- 450 a year; three on each glazing robot.
- Holds a bought spring plunger with an M20 × 1.5 body, 12 long, and a 12 mm pin. Two lugs lock the folding outriggers, one locks the rotation of the cup frame.
- Stands on the flat of a 50 mm square steel tube and never comes off it. The plunger's axis runs parallel to the tube, 19 above its face.
- The pin drops into notches in the rim of a plate. The lug's far face stands 14 from that rim.
- Worst load, on the cup frame: a 380 kg pane gripped 100 mm off its middle gives 373 N m. At the notch, 80 mm from the axis, that is 4.7 kN across the pin, parallel to the tube's face.
- On the outriggers the lug also meets a fixed stop when the leg is out.
- Rain and mud.

One lug serves all three places, so it is kept to a flat profile: 10 mm S355, laser-cut, then tapped M20 × 1.5. The plate gives the thread more than six turns and leaves 4 mm between lug and rim.

The top is round about the thread with a 16 radius, which leaves 6 mm of wall. The flanks run tangent from there to a base 34 wide, so there is room for a weld on the 50 mm tube.

The side load bends the lug in its own plane, where it is stiff: 4.7 kN × 19 mm = 89 N m. Over 34 × 10 mm at the base that gives 46 MPa. The notch lies 14 mm from the lug's middle, so the pin also twists it with 66 N m, about 70 MPa of shear.

CAD program (FreeCAD, mm):

```python
"""Latch lug."""

import FreeCAD as App
import Part
from FreeCAD import Vector
from math import acos, atan2, cos, degrees, hypot, radians, sin

LUG_T = 10
LATCH_H = 19
LATCH_THREAD = 20


def polar(r, angle):
    return Vector(r * cos(radians(angle)), r * sin(radians(angle)), 0)


def lug(height, base, r):
    """A lug that stands on y = -height, round about its hole."""
    lean = degrees(acos(r / hypot(height, base / 2)) - atan2(height, base / 2))
    left, right = Vector(-base / 2, -height, 0), Vector(base / 2, -height, 0)
    start, end = polar(r, lean), polar(r, 180 - lean)
    edges = [
        Part.LineSegment(left, right).toShape(),
        Part.LineSegment(right, start).toShape(),
        Part.Arc(start, Vector(0, r, 0), end).toShape(),
        Part.LineSegment(end, left).toShape(),
    ]
    return Part.Face(Part.Wire(edges))


body = lug(LATCH_H, 34, 16).extrude(Vector(0, 0, LUG_T))
hole = Part.makeCylinder(LATCH_THREAD / 2, LUG_T + 2, Vector(0, 0, -1))

result = body.cut(hole)
Part.show(result)
```
